- Purpose: hold a toy quadcopter's removable pouch cell between two circuit boards. The owner slides it in from the tail and pulls it out by hand.
- Datum: body centre, floor z = 0, tail +y; millimetres.
- Cell: 17 x 36 x 8, 10.5 g, underside z 12.3, y -15.5 to 20.5. It may swell by 0.7 and be 0.7 longer.
- Lower shell: four bosses, tops z 17.2, at (±11.6, 6) and (±11.6, -6.4), for 1.4 screws from above. Its tail floor has a slot 8.2 wide, ending at y 23.8.
- Board below: top z 10.6, needs holding down. Its connector, 14.2 x 3 x 1 high, starts at y -10.6.
- Board above: screw heads reach down to z 22.15 at (-1.6, -9.1) and (5.8, 12.4).
- Camera: 8.2 x 6.4 back, centred at y -17.9, z 14.5, leaning 10° forward; needs backing and holding down.
- Must keep the cell in through a 1.5 m fall.
- 50,000 a year.

A closed tunnel would need a long sliding core. I alternate floor and roof straps instead, so that blades from both halves of a plain two-plate mould form it. ABS is stiff enough for the 1 mm walls and springy enough for a catch.

- **Pocket:** 17.5 wide, 8.7 high and 36.75 long, which leaves the room asked for swelling and length. The mouth is flared.
- **Straps:** the front and rear ones lie under the upper board's screw heads and shield the pouch. The connector fits in the floor's gap under the front strap.
- **Catch:** an arm 7.4 mm wide with a 1.4 mm tooth. It thins from 1.6 to 0.75 mm, which keeps the bending stress nearly even along the taper. Its holding force is to be tested. The holding face stands at 77° and locks against a pull once friction reaches 0.23 (1 / tan 77°), so the owner first presses the tooth down, with about 4 N, and then pulls. The instructions must say so, as a hard pull could tear the leads off the cell.
- **Front wall:** up to 1.3 mm thick and leaning 10°, it stops the cell and backs the camera. A 1.8 mm lip holds the camera down.
- **Studs:** four under the floor hold the lower board.

The part in CadQuery (millimetres):

```python
"""Battery cradle."""

import math
import cadquery as cq

SEAM = 21.4
TONGUE_TOP = 12.3
CLEAR_D = 1.7
LENS_AT = (0, -25.3, 13.2)
LENS_TILT = 10
LENS_BARREL, LENS_HOLDER = 4.5, (8.2, 6.4, 3)
LENS_BACK = LENS_BARREL + LENS_HOLDER[2]
BOARD_T = 0.8
FLIGHT_SCREWS = [(-1.6, -9.1), (5.8, 12.4)]
RECORDER_Z = 9.8
RECORDER_Y = (-14.4, 18.2)
BATTERY, BATTERY_Y = (17, 36, 8), -15.5
CRADLE_WALL, CRADLE_Y = 1, (-12, 15.4)
CRADLE_PLAY, SWELL_ROOM, LENGTH_ROOM = 0.25, 0.7, 0.7  # beside, over and ahead of the cell
MOUTH = (1.2, 0.6, 0.7)  # the tunnel's lead-in: length, flare at each side and at the roof
STRAP_W = 3.6  # the outer straps lie between the cell and the board's screws
CRADLE_STRAPS = [*((y - STRAP_W / 2, y + STRAP_W / 2) for y in (FLIGHT_SCREWS[0][1], 1.6)), (FLIGHT_SCREWS[1][1] - STRAP_W / 2, CRADLE_Y[1] + MOUTH[0])]
CRADLE_SCREWS, CRADLE_EAR_Z, CRADLE_EAR_D = [(x, y) for x in (11.6, -11.6) for y in (6, -6.4)], 17.2, 3.4
STOP_W, STOP_Y, LENS_LIP = 9, BATTERY_Y - LENGTH_ROOM, 1.8  # the cradle's front wall
CATCH_W, CATCH_END = 7.4, 23.4
CATCH_H, CATCH_FACE, CATCH_CREST = 1.4, 77, 0.4  # tooth: height, angle of its holding face, land
CATCH_T, CATCH_SILL = (1.6, 0.75), 5.5  # the arm's thickness at root and tip, and the length of the thick floor that it springs from: 3 N/mm
CRADLE_Z, BATTERY_Z = TONGUE_TOP - CRADLE_WALL, TONGUE_TOP
CRADLE_ROOF = BATTERY_Z + BATTERY[2] + SWELL_ROOM
CRADLE_PARTING = CRADLE_EAR_Z + CRADLE_WALL / 2
LENS_PLANE = cq.Plane(LENS_AT, (1, 0, 0), (0, -math.cos(math.radians(LENS_TILT)), -math.sin(math.radians(LENS_TILT))))


def slope(degrees):
    return math.tan(math.radians(degrees))


def both_sides(half):
    """A symmetric outline from its +x half."""
    return [*half, *((-x, y) for x, y in half[::-1] if x)]


def rectangle(x, y, z, more=0.0):
    (x0, x1), (y0, y1) = sorted(x), sorted(y)
    return [(x0 - more, y0 - more, z), (x1 + more, y0 - more, z), (x1 + more, y1 + more, z), (x0 - more, y1 + more, z)]


def prism(*rings):
    """A flat-sided solid through polygons with the same number of corners."""
    sides = [[a[k - 1], a[k], b[k], b[k - 1]] for a, b in zip(rings, rings[1:]) for k in range(len(a))]
    faces = [cq.Face.makeFromWires(cq.Wire.makePolygon(corners, close=True)) for corners in (rings[0], *sides, rings[-1])]
    return cq.Solid.makeSolid(cq.Shell.makeShell(faces))


def block(x, y, z0, z1, draft=1):
    """A rectangular feature between the pairs x and y at z0 that widens by its draft toward z1."""
    return prism(rectangle(x, y, z0), rectangle(x, y, z1, abs(z1 - z0) * slope(draft)))


def span(width, middle=0.0):
    return middle - width / 2, middle + width / 2


def stop_face(z):
    """The y of the front wall's inside, which leans forward with the back of the lens module."""
    return STOP_Y - (z - BATTERY_Z) * slope(LENS_TILT)


def cradle_rooms():
    """The battery's tunnel, as the part that is open upward (over the floor and the catch) and the part that is open downward (under the straps)."""
    half, top, middle = BATTERY[0] / 2 + CRADLE_PLAY, SEAM + 2, BATTERY_Z + BATTERY[2] / 2

    def level(y0, y1, z, way, start):
        lean = way * (z - middle) * slope(3)
        return rectangle(span(2 * (half + abs(z - start) * slope(0.6))), (stop_face(z) if y0 == STOP_Y else y0 - lean, y1 + lean), z)

    ends = [STOP_Y, *(y for strap in CRADLE_STRAPS for y in strap), CATCH_END + 2]
    gaps = list(zip(ends[::2], ends[1::2]))
    # the rear strap is parted over the catch's arm
    lane = block(span(CATCH_W + 0.3), (ends[-3] - 1, ends[-2] + 1), BATTERY_Z, top, draft=3)

    upward = cq.Workplane(obj=lane)
    for y0, y1 in gaps:
        upward = upward.union(prism(*[level(y0, y1, z, 1, BATTERY_Z) for z in (BATTERY_Z, top)]))
    for y0, y1 in gaps[:-1]:  # the sides are cut down between the straps
        upward = upward.union(prism(*[rectangle(span(30), (y0 - (z - middle) * slope(3), y1 + (z - middle) * slope(3)), z)
                                      for z in (CRADLE_EAR_Z + CRADLE_WALL, top)]))

    length, aside, up = MOUTH
    downward = cq.Workplane(obj=prism(*[
        [(x, CRADLE_Y[1] + (share - 1) * length, z) for x, z in
         both_sides([(half + share * aside + (CRADLE_ROOF + share * up - z) * slope(0.6), z) for z in (RECORDER_Z, CRADLE_ROOF + share * up)])]
        for share in (-0.3, 1.3)]))
    for y0, y1 in CRADLE_STRAPS:
        downward = downward.union(prism(*[level(y0, y1, z, -1, CRADLE_ROOF) for z in (RECORDER_Z, CRADLE_ROOF)]))
    return upward, downward.cut(lane)


def make_cradle():
    half, top = BATTERY[0] / 2 + CRADLE_PLAY + CRADLE_WALL, CRADLE_ROOF + CRADLE_WALL
    rear, crest = BATTERY_Y + BATTERY[1] + 0.05, BATTERY_Z + CATCH_H
    root = CRADLE_STRAPS[-1][0] - 0.45

    # wall: stops the cell at its foot, backs the lens module, and holds it down by a lip
    lip, corner, back = (LENS_PLANE.toWorldCoords((0, up, out - LENS_BACK)).toTuple()[1:]
                         for up, out in ((LENS_HOLDER[1] / 2, LENS_LIP), (LENS_HOLDER[1] / 2, 0), (-0.3, 0)))
    head = corner[1] + CRADLE_WALL
    wall = (
        cq.Workplane("YZ", origin=(-STOP_W, 0, 0))
        .polyline([(STOP_Y + 0.5, CRADLE_Z), (STOP_Y + 0.5, BATTERY_Z), (STOP_Y, BATTERY_Z), (stop_face(head), head), (lip[0], head - 0.3), lip, corner, back,
                   (STOP_Y - 1.05, BATTERY_Z + 1), (STOP_Y - 0.7, CRADLE_Z + 0.4), (STOP_Y - 0.3, CRADLE_Z)])
        .close()
        .extrude(2 * STOP_W)
        .intersect(prism(*[rectangle(span(STOP_W - 2 * abs(z - CRADLE_PARTING) * slope(1)), (-30, 0), z) for z in (RECORDER_Z, CRADLE_PARTING, top)]))
    )

    cradle = cq.Workplane(obj=prism(*[
        rectangle(span(2 * (half + more - edge)), CRADLE_Y, z, more) for z, more, edge in
        ((CRADLE_Z, 0, 0), (CRADLE_PARTING, 0.07, 0), (top - 0.4, 0.02, -0.05), (top, 0.01, 0.3))]))
    # floor under the cell's nose
    floor = (
        cq.Workplane("XY", origin=(0, 0, CRADLE_Z))
        .polyline(both_sides([(STOP_W / 2 - 0.3, STOP_Y + 0.2), (half - CRADLE_WALL - 0.2, CRADLE_Y[0] - 1), (half - CRADLE_WALL - 0.2, CRADLE_Y[0] + 0.5)]))
        .close()
        .extrude(CRADLE_WALL)
    )
    # ears
    ears = (
        cq.Workplane("XY", origin=(0, 0, CRADLE_EAR_Z))
        .pushPoints(CRADLE_SCREWS)
        .circle(CRADLE_EAR_D / 2)
        .extrude(CRADLE_WALL)
        .pushPoints([(x - math.copysign(1.1, x), y) for x, y in CRADLE_SCREWS])
        .rect(2.2, CRADLE_EAR_D)
        .extrude(CRADLE_WALL)
    )
    sill = block(span(2 * half - 0.2), (root - CATCH_SILL, root), BATTERY_Z - CATCH_T[0], CRADLE_Z + 0.1, draft=3)
    cradle = cradle.union(floor).union(ears).union(sill)
    for room in cradle_rooms():
        cradle = cradle.cut(room)
    cradle = cradle.union(wall)
    screws = (
        cq.Workplane("XY", origin=(0, 0, CRADLE_EAR_Z - 1))
        .pushPoints(CRADLE_SCREWS)
        .circle(CLEAR_D / 2)
        .extrude(SEAM - CRADLE_EAR_Z + 1)
    )
    cradle = cradle.cut(screws)

    # spring catch behind the cell: a ramp lets the cell in, and a steep face holds it until the tooth is pressed down
    tooth, (thick, thin) = rear + CATCH_H / slope(CATCH_FACE), (BATTERY_Z - t for t in CATCH_T)
    catch = (
        cq.Workplane("YZ", origin=(-CATCH_W / 2, 0, 0))
        .polyline([(root, thick), (RECORDER_Y[1], thin), (CATCH_END, thin), (CATCH_END, BATTERY_Z),
                   (tooth + CATCH_CREST, crest), (tooth, crest), (rear, BATTERY_Z), (root, BATTERY_Z)])
        .close()
        .extrude(CATCH_W)
        .edges("|X and >Z")
        .fillet(0.2)
        .edges("|Z and >Y")
        .fillet(0.5)
    )
    cradle = cradle.union(catch)

    # studs that hold the recorder down
    stud_z, stud_h = RECORDER_Z + BOARD_T, CRADLE_Z + 0.2 - RECORDER_Z - BOARD_T
    for x in (5.5, -5.5):
        for y in (CRADLE_STRAPS[0][1] + 2, CRADLE_STRAPS[-1][0] - 1.3):
            cradle = cradle.union(cq.Solid.makeCone(1.4 / 2, 1.4 / 2 + stud_h * slope(3), stud_h, cq.Vector(x, y, stud_z)))
    return cradle


result = make_cradle()
```
